On a pipette, the plunger's first stop must yield when the thumb pushes harder. Your part is that yielding stop. Heights count from its underside at rest.

The plunger's stem is up to 10.7 mm across and comes down from above. Its shoulder, 10.2 mm across, must land at height 1.2. Below the shoulder a nose of 8.2 mm carries on through your part.

A fixed ledge lies 3.0 below the underside and is the final stop. A spring stands on that ledge, 16.3 mm outside and 14.3 inside, and pushes your part up with 8 to 10 N. Its upper end is at 8.0. A fixed ring above stops your part at 9.2. All this happens in a bore that is 16.7 mm across at the ledge and slightly wider higher up.

The thumb may push with 25 N. The plunger can arrive a little off centre and must not catch.

Shoulder low, spring high: that calls for a cup with a flange. The floor is 1.2 thick and takes the shoulder; the 1.2 flange at the top takes the spring, and the wall between them runs inside the coils. So the spring gets 11 mm of length although the cup travels only 3.

The flange is 16.6 mm across and centres the cup in its bore. The hole in the floor is 8.9, which leaves the nose 0.35 a side, and both the hole and the cup's mouth are countersunk to lead the plunger in.

The shoulder rests on the ring outside that countersink, 9.3 to 10.2 mm across, 13 mm². At 25 N that is 1.9 MPa, little for POM, which also slides well on the plunger and in the bore.

It comes from a simple two-plate mould. The gate sits on a flat, 0.45 deep, at the flange's edge, so its mark can't rub in the bore.

The model, in FreeCAD:

```python
"""Stop cup."""

import math

import FreeCAD as App
import Part
from FreeCAD import Vector

GATE_FLAT = 0.45
PITCH = 1.25
TURNS = 9
SETTING = TURNS * PITCH
STROKE = SETTING + PITCH
STEM_D = 10.7
SHOULDER_Z = 195
CUP_R = 8.3
CUP_FLOOR = 1.2
NOSE_HOLE_R = 4.45
CAL_Z = 190.5
CUP_Z = SHOULDER_Z - STROKE - CUP_FLOOR


def revolved(*profile):
    """A body of revolution about Z from its corners: (radius, z), or (radius, z, fillet)."""
    points = [Vector(corner[0], 0, corner[1]) for corner in profile]
    corners = []  # the points where the outline enters, rounds and leaves each corner
    for i, corner in enumerate(profile):
        p = points[i]
        if len(corner) == 2:
            corners.append((p,))
            continue
        size = corner[2]
        back = (points[i - 1] - p).normalize()
        ahead = (points[(i + 1) % len(points)] - p).normalize()
        half = back.getAngle(ahead) / 2
        setback = size / math.tan(half)
        middle = p + (back + ahead).normalize() * (size / math.sin(half) - size)
        corners.append((p + back * setback, middle, p + ahead * setback))
    edges = []
    for i, corner in enumerate(corners):
        edges.append(Part.LineSegment(corners[i - 1][-1], corner[0]).toShape())
        if len(corner) == 3:
            edges.append(Part.Arc(*corner).toShape())
    return Part.Face(Part.Wire(edges)).revolve(Vector(0, 0, 0), Vector(0, 0, 1), 360)


top, bore = CAL_Z - CUP_Z, STEM_D / 2 + 0.1
cup = revolved((NOSE_HOLE_R, 0), (6.6, 0), (6.75, top - CUP_FLOOR, 0.3), (CUP_R, top - CUP_FLOOR), (CUP_R, top), (bore + 0.45, top),
               (bore + 0.15, top - 0.8), (bore, CUP_FLOOR, 0.15), (NOSE_HOLE_R + 0.2, CUP_FLOOR), (NOSE_HOLE_R, CUP_FLOOR - 0.6))
cup = cup.cut(Part.makeBox(CUP_R, 4 * CUP_R, 2 * top, Vector(CUP_R - GATE_FLAT, -2 * CUP_R, 0)))

result = cup
Part.show(result)
```
